Front casters on our robotic mower swivel freely while it turns on the spot, so whatever covers them scrubs over the grass all day. Design that covering.

The hub is plastic, 100 mm in diameter at its middle plane and 99.4 at its edges, 20 mm to either side. At those edges its rim is 2.5 mm thick. The axle runs 56 mm above the ground. A one-sided fork has its leg 25.6 mm from the middle plane, and its crown comes within 58.4 mm of the axle's centre.

Each caster carries about 35 N. Striking a step gives an estimated 250 N. The hub must not chip on stone, and the covering must not roll off it sideways. Outdoor use all season. Quantity: 120,000 a year, two for each mower.

A wheel that swivels under load should slide rather than bite, so the tread is smooth. It is 44 mm wide to spread the 35 N on soft ground, and its edges are rounded by 5 mm so they don't cut the turf in a turn. The surface falls 0.6 mm from the middle to each side, which eases the swivel on hard ground.

The axle height fixes the radius at 56 mm. That leaves 6 mm of rubber over the hub to cushion it against stone. The crown clears it by over 2 mm and the fork's leg by 3.6.

EPDM stands up to sun and rain. It is pressed and cured round the hub. A lip 2 mm thick wraps each edge of the rim and reaches down 1.8 mm, so side loads can't push the tyre off.

CAD program (CadQuery, mm):

```python
"""Caster tyre."""

import cadquery as cq

CASTER_R = 56
CASTER_W = 44
CASTER_RIM = 50


def mirrored(half):
    """A section from the corners of its half above z = 0."""
    return [*half, *((r, -z) for r, z in reversed(half) if z)]


half = CASTER_W / 2
tyre = (
    cq.Workplane("XZ")
    .polyline(
        mirrored(
            [
                (CASTER_R, 0),
                (CASTER_R - 0.6, half),
                (CASTER_RIM - 2, half),
                (CASTER_RIM - 2.1, half - 2),
                (CASTER_RIM - 0.3, half - 2),
                (CASTER_RIM, 0),
            ]
        )
    )
    .close()
    .revolve(360, (0, 0, 0), (0, 1, 0))
    .edges("%CIRCLE")
    .filter(lambda e: abs(e.radius() - CASTER_R + 0.6) < 0.01)
    .fillet(5)
)

result = tyre
```
